This frame is the bone of a humanoid's upper arm: it joins the drive that lifts the arm sideways to the one that twists it. 300 a year.

The origin is where the lifting axis (x) meets the arm's line (z, up). The lifting drive is 72 mm across. Its mounting face is x = 27, with a 56 mm pilot, six M3 threads on 66 mm and two 3 mm dowels at y = ±33; its body runs back to x = −33. It turns in a fork with inner faces at x = ±35. The twist drive hangs below z = −136 by its rear: a 59.4 mm crown 3 mm high, four M3 threads on 66 mm and two 3 mm dowels at y = ±33. Its leads leave on the −x side. Two M3 cover screws cross the arm along x at z = −72 and −112.

The hand, 645 mm below the origin, carries 10 kg. Either shoulder drive can put 120 N m into the arm.

Both drives are round and nearly fill the arm, so only a strip at one side is left to join them. I mill a ring, a spine and a flange in one piece.

The ring is 7 mm thick, from x = 27 to 34, and clears the fork by 1 mm. The spine runs down at x = 19 to 31, 32 mm wide, opposite the twist drive's leads. The flange is a 75 mm disc, 7 mm thick, with a recess for the crown and a window for the plugs.

Two slots 18 mm wide lighten the spine and leave two legs of 7 × 12 mm. That is the weakest section: bent across its thickness it has 336 mm³, and at the upper slot's top 120 N m at the shoulder has fallen to 111, so it sees 330 MPa. 6061 would yield, and 7075-T6 has about half as much again in hand. The 10 kg alone gives 175. The cover screws pass the solid parts between and below the slots. The frame is anodised.

CAD program (build123d, mm):

```python
"""Upper arm frame."""

import math
from dataclasses import dataclass
from build123d import *

SNUG = 0.01  # a shaft is this much over a rolling bearing's bore, and a housing's bore this much under its outside: k5 and N7
DOWEL_PLAY = 0.03  # a dowel is pressed into one part; its hole in the other is reamed this much over size
NIP = 0.2  # a clamping flange stands this far off its seat, so that its screws squeeze the bearing at any width
LEAD = 0.4  # lead-in chamfer
CLEAR = {2: 2.4, 2.5: 2.9, 3: 3.4, 4: 4.5, 5: 5.5, 6: 6.6, 8: 9}
CAP_HEAD = {2: 3.8, 2.5: 4.5, 3: 5.5, 4: 7, 5: 8.5, 6: 10, 8: 13}  # ISO 4762


@dataclass(frozen=True)
class Module:
    """One size of joint module. Its mounting face is z = 0 and its output points to +z."""

    name: str
    d: float  # housing
    waist: float  # of the housing, between the rims that take its screws
    stator: tuple  # diameter, length
    rotor: tuple  # bore, diameter
    torque: tuple  # of the motor: rated, peak, N m
    peak: int  # at the output, N m; the driver limits the current to this
    gear_w: float  # room for the reducer
    ring_pins: tuple  # count, diameter, circle; each of the two discs has one lobe fewer
    eccentric: tuple  # throw, diameter over its rollers
    drive_pins: tuple  # on the carrier, through the discs: count, diameter, circle
    carrier: tuple  # on the flange: thread, count of screws and of pins, pin diameter, circle, height of its spigot
    lug: float  # diameter of the lugs that key the pin ring to the housing
    flats: float  # across the rotor shaft, where it turns the eccentric
    roller: tuple  # crossed-roller bearing: bore, diameter, width, diameter of the inner ring
    clamp_d: float  # its outer ring is clamped outside this diameter only
    ball: tuple  # rotor bearings: bore, diameter, width, diameter of the inner ring
    ball_set: tuple  # how many at each end; how deep the front ones are sunk in the flange, and the rear ones in the bulkhead
    steady: tuple  # the bearing of the cable tube's rear end, in the rotor shaft; sizes as for the rotor bearings
    tube: tuple  # cable tube: bore, diameter
    pilot: float  # on the bearing cover
    hub: tuple  # diameter, height, pilot
    seal_d: float
    mount: tuple  # housing screws: thread, count, circle; angle of the two dowels to each side
    out: tuple  # flange screws: thread, count, circle
    dowel: tuple  # two in the flange: diameter, length, circle
    case_dowel: float  # diameter of the housing's dowels
    cap: tuple  # rear screws: thread, circle; diameter of the rear rim
    ears: tuple  # angles of the driver board's ears, to each side of its sockets
    motor_ring: tuple  # encoder magnet on the rotor: bore, diameter, how far the cup that holds it stands behind the stator
    phase_pin: float  # the stator's terminals
    contacts: tuple  # power pins of the driver's inlet and outlet
    window: float  # in the rear cap, over both sockets
    room: float  # over the driver board

    lip, pilot_h, cover_t, carrier_t, rib_t, bulkhead_t, board_gap, board_t, cap_t, efficiency = 1.5, 2, 3, 3, 3, 2, 3, 1.6, 1.9, 0.85
    ratio = property(lambda m: m.ring_pins[0] - 1)
    roller_z = property(lambda m: -m.lip - m.roller[2])
    flange_z = property(lambda m: m.roller_z + m.carrier[4] + NIP)
    carrier_z = property(lambda m: m.roller_z - m.carrier_t)
    gear_z = property(lambda m: m.roller_z - m.gear_w)
    balls_w = property(lambda m: m.ball_set[0] * m.ball[2])
    sleeve_z = property(lambda m: (m.gear_z - m.ball_set[2], m.flange_z + m.ball_set[1]))  # the eccentric's ends, between the rotor bearings
    nose_z = property(lambda m: m.sleeve_z[1] + m.balls_w)
    collar_z = property(lambda m: m.sleeve_z[0] - m.balls_w)
    steady_z = property(lambda m: m.collar_z - 3 - m.steady[2])
    tube_z = property(lambda m: min(m.nose_z + 7, m.hub[1] + 1))
    ledge_z = property(lambda m: m.gear_z - m.bulkhead_t)
    stator_z = property(lambda m: m.gear_z - m.rib_t - m.stator[1])
    cup_z = property(lambda m: m.stator_z - m.motor_ring[2])
    board_z = property(lambda m: m.stator_z - m.board_gap)
    rear_z = property(lambda m: m.board_z - m.board_t - 0.9)
    length = property(lambda m: m.board_t + m.room + m.cap_t - m.board_z)
    waist_z = property(lambda m: (m.rear_z + 2.5 * m.cap[0] + 3.5, -m.cover_t - 2.5 * m.mount[0] - 3.5))
    brim_z = property(lambda m: 3 - m.length)
    lead_z = property(lambda m: m.rear_z - 2.2)
    journal = property(lambda m: m.ball[0] + (SNUG if m.ball[0] > 10 else SNUG / 2))
    bulkhead_d = property(lambda m: m.ring_pins[2] + 1.5)
    crown_d = property(lambda m: m.stator[0] - 0.5)
    board_d = property(lambda m: m.stator[0] - 2 * BOARD_PLAY)
    phase_r = property(lambda m: m.stator[0] / 2 - 4)
    ring_z = property(lambda m: m.stator_z - MAGNET_PROUD)
    motor_ring_t = property(lambda m: m.cup_z + MAGNET_SEAT - m.ring_z)
    motor_track = property(lambda m: m.motor_ring[1] / 2)  # radii of the two angle sensors: under the rings' edges, where the field turns in their plane
    output_track = property(lambda m: m.tube[0] / 2 + 3.3)
    output_ring_d = property(lambda m: m.tube[0] + 7)
    watts = property(lambda m: round(m.torque[0] * MOTOR_SPEED, -1))
    rated = property(lambda m: math.floor(m.torque[0] * m.ratio * m.efficiency))


S = Module("S", 72, waist=66, stator=(60, 20), rotor=(30, 37), torque=(0.85, 2.8), peak=120,
           gear_w=15, ring_pins=(66, 1.2, 51.5), eccentric=(0.28, 20), drive_pins=(6, 7, 36), carrier=(4, 3, 4, 32, 1), lug=6, flats=11.4,
           roller=(40, 56, 8, 48), clamp_d=51, ball=(12, 24, 6, 15.8), ball_set=(1, 0, 5), steady=(10, 15, 4, 11.4),
           tube=(7.5, 8.5), pilot=56, hub=(43, 8, 16), seal_d=50, cap=(3, 66, 72), ears=(27, 180),
           mount=(3, 6, 66, 90), out=(4, 6, 28), dowel=(4, 10, 32), case_dowel=3, motor_ring=(23, 27, 0), phase_pin=1.4, contacts=(2, 2), window=18, room=6)
CAP_SCREWS = 4
BOARD_PLAY = 0.3
MAGNET_SEAT, MAGNET_PROUD = 1.5, 1  # the bonded length of an encoder ring; how far its face stands behind the stator, toward its sensor
MOTOR_SPEED = 300
UPPER_ARM = 277
SUNK_PLATE = 7
FORK_REACH = 76
FORK_HALF = 35
FORK_FACE = FORK_HALF - S.hub[1]
SPINE = (19, 31)
TWIST_FACE = FORK_REACH + S.hub[1] - UPPER_ARM
ARM_POSTS = [(0, -72), (0, -112)]


def circle_of(count, diameter, start=0.0, centre=(0, 0)):
    """Points evenly spaced on a bolt circle."""
    return [polar(diameter / 2, start + 360 * k / count, centre) for k in range(count)]


def polar(radius, angle, centre=(0, 0)):
    return (centre[0] + radius * math.cos(math.radians(angle)), centre[1] + radius * math.sin(math.radians(angle)))


def disc(d, at=(0, 0)):
    return Face(Wire.make_circle(d / 2, Plane((*at, 0))))


def outline(*corners):
    """A polygon through (u, v) or (u, v, corner radius)."""
    points, ends, edges = [Vector(*c[:2]) for c in corners], [], []
    for k, (p, corner) in enumerate(zip(points, corners)):
        a, b = (points[k - 1] - p).normalized(), (points[(k + 1) % len(points)] - p).normalized()
        radius, half = corner[2] if len(corner) > 2 else 0, math.radians(a.get_angle(b)) / 2
        ends.append((p + a * (radius / math.tan(half)), p + b * (radius / math.tan(half))))
        if radius:
            edges.append(Edge.make_three_point_arc(ends[-1][0], p + (a + b).normalized() * (radius / math.sin(half) - radius), ends[-1][1]))
    edges += [Edge.make_line(ends[k - 1][1], e[0]) for k, e in enumerate(ends) if (ends[k - 1][1] - e[0]).length > 1e-6]
    return Face(Wire(edges))


def panel(u0, u1, v0, v1, radius=0):
    return outline((u0, v0, radius), (u1, v0, radius), (u1, v1, radius), (u0, v1, radius))


def wrap(*wheels):
    """The outline of a band laid anticlockwise round circles (u, v, radius); a negative radius presses in from outside."""
    runs, edges = [], []
    for (u0, v0, r0), (u1, v1, r1) in zip(wheels, wheels[1:] + wheels[:1]):
        normal = math.degrees(math.atan2(v1 - v0, u1 - u0) - math.acos((r0 - r1) / math.hypot(u1 - u0, v1 - v0)))
        runs.append((polar(r0, normal, (u0, v0)), polar(r1, normal, (u1, v1)), normal))
    for k, (u, v, r) in enumerate(wheels):
        before, after = runs[k - 1], runs[k]
        turn = (after[2] - before[2]) % 360 - 360 * (r < 0)
        edges += [Edge.make_three_point_arc(before[1], polar(r, before[2] + turn / 2, (u, v)), after[0]), Edge.make_line(after[0], after[1])]
    return Face(Wire(edges))


def root(half, level, radius):
    """The two fillets at the foot of a web that rises from a level, or hangs from it if the radius is negative."""
    reach = half + abs(radius)
    return (panel(-reach, reach, level, level + radius) - [disc(2 * abs(radius), (u, level + radius)) for u in (-reach, reach)]).face()


def spot(axis, point, level):
    """The point in space of a sketch point: sketches across x are (y, z), across y (x, z), across z (x, y)."""
    u, v = point
    return {"x": (level, u, v), "y": (u, level, v), "z": (u, v, level)}[axis]


def sketch_plane(axis, level):
    return {"x": Plane.YZ.offset(level), "y": Plane.XZ.offset(-level), "z": Plane.XY.offset(level)}[axis]


def prism(sketch, axis, start, end):
    return Solid.extrude(sketch_plane(axis, start) * sketch, spot(axis, (0, 0), end - start))


def pad(sketch, axis, start, end):
    """Extrudes a sketch along an axis, between two levels."""
    add(prism(sketch, axis, start, end))


def pocket(sketch, axis, start, end):
    add(prism(sketch, axis, start, end), mode=Mode.SUBTRACT)


def holes(points, d, axis, start, end):
    add([prism(disc(d, p), axis, start, end) for p in points], mode=Mode.SUBTRACT)


def sunk(points, d, axis, face, seat, end):
    """Counterbored clearance holes: the head goes in at face and bears on seat."""
    holes(points, CLEAR[d], axis, face, end)
    holes(points, CAP_HEAD[d] + 1 - 0.5 * (d < 4), axis, face, seat)


def seat(d, axis, mouth, end, at=(0, 0)):
    """A pilot bore or bearing seat, with a lead-in at its mouth."""
    holes([at], d, axis, mouth, end)
    add(Solid.make_cone(d / 2 + LEAD, d / 2, LEAD, Plane(spot(axis, at, mouth), z_dir=spot(axis, (0, 0), end - mouth))), mode=Mode.SUBTRACT)


def mount_holes(m, centre=(0, 0), turn=0):
    return circle_of(m.mount[1], m.mount[2], turn, centre)


def cap_holes(m, centre=(0, 0)):
    return circle_of(CAP_SCREWS, m.cap[1], 180 / CAP_SCREWS, centre)


def case_dowels(m, centre=(0, 0), turn=0):
    return [polar(m.mount[2] / 2, turn + side * m.mount[3], centre) for side in (-1, 1)]


def rear_dowels(m):
    return circle_of(2, m.cap[1], 90)


def socket_place(m, outlet):
    """The middle between the power pins of a driver's inlet or outlet, at either end of the cap's window."""
    pin = m.contacts[outlet]
    y = m.window / 2 - pin - 2.2
    return math.sqrt((m.board_d / 2 - 2.3 - pin / 2) ** 2 - (y + pin / 2 + 0.9) ** 2), -y if outlet else y


def plug_window(m, reach=None):
    """Over the driver board's two sockets, so that they are plugged from outside and their leads can leave sideways or rearward."""
    return panel(math.floor(socket_place(m, False)[0] - m.contacts[0] / 2 - 3), reach or m.d, -m.window / 2, m.window / 2, 3)


def carry(m, axis, face, far, centre=(0, 0), turn=0, head_at=None):
    """Pilot bore, dowel holes and screw holes in a plate that carries a module by its front; the heads are sunk where the plate is thick."""
    d = m.mount[0]
    seat(m.pilot, axis, face, far, centre)
    holes(case_dowels(m, centre, turn), m.case_dowel + DOWEL_PLAY, axis, face, far)
    if abs(far - face) >= SUNK_PLATE:
        sunk(mount_holes(m, centre, turn), d, axis, far, head_at or far + math.copysign(d, face - far), face)
    else:
        holes(mount_holes(m, centre, turn), CLEAR[d], axis, face, far)


def carry_by_rear(m, face, far):
    """Recess, dowel holes, screw holes and plug window in a flange across z that carries a module by its rear cap."""
    seat(m.crown_d, "z", face, face + math.copysign(3.2, far - face))
    holes(cap_holes(m), CLEAR[m.cap[0]], "z", face, far)
    holes(rear_dowels(m), m.case_dowel + DOWEL_PLAY, "z", face, far)
    pocket(plug_window(m, m.d / 2 + 4).rotate(Axis.Z, 180), "z", face, far)


def arm_ring(margin=0):
    """The two circles of an arm frame's ring, which swells toward the spine."""
    return (0, 0, S.d / 2 + 1 + margin), (0, -6, S.d / 2 - 1 + margin)


def arm_frame(m, face, half):
    """A ring for the module in the fork, a spine, and a flange that carries the twist module by its rear."""
    brim = face - m.brim_z
    ring, swell = arm_ring()
    pad(wrap(ring, swell, (-half - 3.2, -42.3, -3.2), (2 - half, brim + 2, 2), (half - 2, brim + 2, 2), (half + 3.2, -42.3, -3.2), swell), "x", *SPINE)
    pocket(outline((-50, 50), (-50, -28), (50, -28), (50, 50)), "x", SPINE[0], FORK_FACE)
    holes([(0, 0)], S.d + 0.6, "x", SPINE[0], FORK_FACE)
    pad(wrap(ring, swell), "x", SPINE[1], FORK_FACE + SUNK_PLATE)
    pad(root(half, brim + SUNK_PLATE, 3.2), "x", *SPINE)
    rim = max(m.d + 3, m.cap[2] + 1) / 2
    pad(disc(2 * rim) if rim > SPINE[1] else wrap((0, 0, rim), (SPINE[1] - 1, -half - 3.2, 1), (SPINE[1] - 1, half + 3.2, 1)), "z", brim, brim + SUNK_PLATE)
    carry(S, "x", FORK_FACE, FORK_FACE + SUNK_PLATE, turn=-90)
    carry_by_rear(m, brim, brim + SUNK_PLATE)


with BuildPart() as part:
    arm_frame(S, TWIST_FACE, 16)
    pocket(panel(-9, 9, -103, -81, 6), "x", *SPINE)
    pocket(panel(-9, 9, -63, -46, 6), "x", *SPINE)
    holes(ARM_POSTS, CLEAR[3], "x", *SPINE)

result = part.part
```
